A llama robot has a monitor for a face. A tuft of hair on top should break its straight upper edge, without ever hanging in front of the picture.

Datum: the middle of the monitor's top, at its back edge.
- The top is 450 mm wide and 50 mm deep, and flat between its edges, which are rounded by 12 mm at the back and 3 mm at the front; the screen faces forward.
- The case opens at a seam 35 mm ahead of the back edge, and the tuft may be stuck only behind it.
- Two screw wells, 6 mm wide, are open to the top at 72 mm to either side, from the back edge to 27 mm ahead of it. They must stay free of glue.
- The ears take up everything beyond 130 mm to either side.
- The tuft is stuffed with wadding, and closed below by a flat cloth that is stuck to the monitor.
- The head tilts back by up to 20 degrees.
- Wind, showers, children's hands.
- Yearly need: five.

Keeping hair off the picture settles the shape. The base is a narrow strip, 192 mm long and 24 mm deep, with its middle 23 mm ahead of the back edge, so that it ends at the case's seam. From there the body rises 69 mm and leans back by 28 mm. The stuffed body never comes further forward than 36 mm of the 50 mm, which leaves the rest for the pile.

Sideways it swells to 104 mm from the middle and then draws in to a small crown, so it stays clear of the ears.

The fur is long faux fur, with locks of up to about 20 mm combed upward; combed down, they would lie forward, towards the screen. Near the base the pile is left out, so that the seam to the closing cloth lies flat. Four gores, cut flat and sewn, make the rounded body.

The part in build123d (millimetres):

```python
"""Forelock. The origin is the middle of its base, on the closing cloth: 23 mm ahead of the brief's datum and 1 mm above it.
x is forward, y is the robot's left, z is up from the monitor's top."""

import functools
import math
import random
from bisect import bisect
from itertools import accumulate
from build123d import *

FUR = 0.3
LOCK_PITCH, LOCK_ROOT, LOCK_LIFT, LOCK_END = 17, 2.4, 0.55, 1.3
TUCK = 6  # hem that runs on past an open edge before it is trimmed
FORELOCK = [(0, 0, 12, 96, 0), (7, -3, 16, 100, 0), (24, -14, 26, 104, 12), (44, -22, 25, 88, 20), (60, -26, 15, 56, 20), (67, -28, 6, 22, 0)]


def largest(shape):
    return max(shape.solids(), key=lambda solid: solid.volume)


def cover(outside, pad, keep):
    """Fur stretched over its pad and trimmed to the box from keep[0] to keep[1]."""
    low, high = map(Vector, keep)
    with BuildPart() as fur:
        add(outside)
        add(pad, mode=Mode.SUBTRACT)
        add(Solid.make_box(*(high - low), Plane(low)), mode=Mode.INTERSECT)
    return largest(fur.part)


def between(z0, z1=500):
    return (-500, -500, z0), (500, 500, z1)


@functools.cache
def outline(row):
    z, x, a, b = row[:4]
    fine = [Vector(x + a * math.cos(k * math.pi / 360), b * math.sin(k * math.pi / 360), z) for k in range(721)]
    return fine, [0, *accumulate((q - p).length for p, q in zip(fine, fine[1:]))]


def course_point(row, share):
    fine, run = outline(row)
    return fine[bisect(run, share * run[-1]) - 1]


def course(row, pitch, start):
    """Points at even steps round one row, each with its share of the way round."""
    count = max(4, round(outline(row)[1][-1] / pitch))
    return [((k + start) / count, course_point(row, (k + start) / count)) for k in range(count)]


def lifted(point, normals):
    """The point that lies one FUR off all the faces round it, as nearly as may be."""
    way = Vector()
    for _ in range(30):
        for normal in normals:
            way += normal * (FUR - way.dot(normal)) * 0.3
    return point + way


def shag(rows, comb, seed, shorn=lambda point: False, lift=LOCK_LIFT):
    """Long fur on rows: staggered locks, combed up (comb 1) or down (-1) the shape, and shorn along seams. Gives the fur's outside and its pad."""
    chance = random.Random(seed)
    rows = [(-TUCK, *rows[0][1:]), *rows]
    points, rings, patches = [], [], []
    facing = lambda patch: (points[patch[1]] - points[patch[0]]).cross(points[patch[2]] - points[patch[0]]).normalized()

    def lock(patch, flow, length):
        """A lock rises from its patch by LOCK_ROOT, then lies over to its tip."""
        corners, normal = [points[i] for i in patch], facing(patch)
        sides = [(corners[i - 1] - corners[i - 2]).length for i in range(3)]
        middle = sum((corner * side for corner, side in zip(corners, sides)), Vector()) / sum(sides)
        radius = (corners[1] - corners[0]).cross(corners[2] - corners[0]).length / sum(sides)
        lie = flow - normal * normal.dot(flow) + normal * lift + normal.cross(flow) * chance.uniform(-0.12, 0.12)
        tip = normal * LOCK_ROOT + lie.normalized() * length * chance.uniform(0.55, 1)
        if radius < 3.2 or any(shorn(point) for point in (*corners, middle + tip / 2, middle + tip)):
            return patches.append(patch)
        for size, shift in ((radius - 0.7, Vector()), (radius - 1.2, normal * LOCK_ROOT), (LOCK_END, tip)):
            above = tuple(range(len(points), len(points) + 3))
            points.extend(middle + shift + (corner - middle) * size / radius for corner in corners)
            for i in range(3):
                patches.extend([(patch[i - 1], patch[i], above[i]), (patch[i - 1], above[i], above[i - 1])])
            patch = above
        patches.append(patch)

    for k, row in enumerate(rows):
        ring = course(row, LOCK_PITCH, 0.25 + 0.5 * (max(k, 1) % 2))
        rings.append([(share, len(points) + i) for i, (share, _) in enumerate(ring)])
        for share, point in ring:
            wander = chance.uniform(-0.25, 0.25) if row[4] and k < len(rows) - 1 else 0
            points.append(point + (course_point(rows[k + (wander > 0) - (wander < 0)], share) - point) * abs(wander))
    for lower, upper, low_row, row in zip(rings, rings[1:], rows, rows[1:]):
        a, b = lower[-1][1], upper[-1][1]
        for share, k in sorted(lower + upper):
            patch, points_up = (a, k, b), k <= lower[-1][1]
            a, b = (k, b) if points_up else (a, k)
            if row[4] and points_up == (comb > 0):
                lock(patch, (course_point(row, share) - course_point(low_row, share)).normalized() * comb, row[4])
            else:
                patches.append(patch)
    crown = [k for _, k in rings[-1]]
    points.append(Vector(rows[-1][1], 0, rows[-1][0] + 2))
    patches += [(crown[i - 1], crown[i], len(points) - 1) for i in range(len(crown))]
    around = [[] for _ in points]
    for patch in patches:
        normal = facing(patch)
        for i in patch:
            around[i].append(normal)
    outside = [lifted(point, normals) for point, normals in zip(points, around)]
    hem = [k for _, k in reversed(rings[0])]
    for k in hem:
        outside[k].Z = 1 - TUCK
    return [Solid(Shell([Face(Wire.make_polygon([corners[i] for i in patch])) for patch in (*patches, hem)])) for corners in (outside, points)]


@functools.cache
def forelock_shapes():
    return shag(FORELOCK, 1, 6)


result = cover(*forelock_shapes(), between(0))
```
